Current of 600 A, and 32 kA peak in a fault, must pass from a switch's contact sleeve down to a copper strap directly below it, round the moving parts between them. Taking the strap's top face and the sleeve's axis as datum, the strap is 40 mm wide with an 11 mm hole on the axis; the sleeve's shoulder, 44 mm across, faces down at 218 mm, and its M36 end continues below that for a nut 46 mm across flats. A 22 mm rod slides on the axis down to 76 mm, worked by levers that come from behind and sweep 23 mm in front of the axis, while the earthed tank wall is 174 mm in front, with steel mounting blocks on it that come to 144 mm before the outer phases, the next phases are 272 mm away and an earthed steel plate stands 80 mm to the side of each outer phase; it all stands in dry SF6, and 600 are needed a year.

The straight line between the two joints belongs to the rod and its levers, so the bar makes a C round them. The levers come from behind, so the upright goes in front. Its inner face is 52 mm from the axis, 29 mm clear of the lever tips, and its outer face is still 116 mm from the earthed wall and, on the outer phases, 86 mm from the blocks on it.

It is copper ETP, 60 × 6 mm, laser-cut and bent three-sided with 7.5 mm inside radii. That section carries 600 / 360 = 1.7 A/mm². The width comes from the upper joint: the M36 nut measures 53 mm over its corners and needs full support round the 36.5 mm hole. That still leaves 50 mm to the earthed plates beside the outer phases. The foot has an 11 mm hole to match the strap.

In a fault, neighbouring phases push sideways with 2×10⁻⁷ × 32,000² / 0.272 = 750 N/m, about 165 N on the upright. This meets the 60 mm width, the stiff way. The C's own current pushes harder: its two legs drive the upright outwards with about 4 × 10⁻⁷ × 32,000² = 410 N, across the 6 mm thickness. Taken as a beam 212 mm long, the upright then sees 410 × 212 / 8 = 10,900 N mm on 60 × 6² / 6 = 360 mm³, or 30 MPa, and even soft copper bears about 50. The joints are bare copper, cleaned before bolting; in dry SF6 they need no plating to keep their resistance low.

CAD program (FreeCAD, mm):

```python
"""Switch dropper. From the contact sleeve round the rod's path to the cross strap. About its foot."""

import math

import FreeCAD as App
import Part
from FreeCAD import Vector

BOTTLE_Z = 388
TERMINAL_H = 20
BAR_T = 6
BAR_BEND = 7.5
STRAP_Z = BOTTLE_Z - TERMINAL_H - BAR_T
SLEEVE_Z = (586, 636)

top = SLEEVE_Z[0] - STRAP_Z - BAR_T

# Centres of the two bends
bend_y = -58 + BAR_T + BAR_BEND
bend_low = BAR_T + BAR_BEND
bend_high = top - BAR_T - BAR_BEND


def folded(r):
    """One side of the bar's section, from its top end to its foot, with radius r at each corner."""
    k = r * math.sqrt(0.5)
    a = Vector(-30, 30, bend_high + r)
    b = Vector(-30, bend_y, bend_high + r)
    c = Vector(-30, bend_y - r, bend_high)
    d = Vector(-30, bend_y - r, bend_low)
    e = Vector(-30, bend_y, bend_low - r)
    f = Vector(-30, 20, bend_low - r)
    edges = [
        Part.LineSegment(a, b).toShape(),
        Part.Arc(b, Vector(-30, bend_y - k, bend_high + k), c).toShape(),
        Part.LineSegment(c, d).toShape(),
        Part.Arc(d, Vector(-30, bend_y - k, bend_low - k), e).toShape(),
        Part.LineSegment(e, f).toShape(),
    ]
    return edges, a, f


outer, outer_top, outer_foot = folded(BAR_BEND + BAR_T)
inner, inner_top, inner_foot = folded(BAR_BEND)
foot_end = Part.LineSegment(outer_foot, inner_foot).toShape()
top_end = Part.LineSegment(inner_top, outer_top).toShape()
section = Part.Face(Part.Wire(outer + [foot_end] + inner[::-1] + [top_end]))

bar = section.extrude(Vector(60, 0, 0))
bar = bar.cut(Part.makeCylinder(11 / 2, BAR_T))
bar = bar.cut(Part.makeCylinder(36.5 / 2, BAR_T, Vector(0, 0, top - BAR_T)))

result = bar
Part.show(result)
```
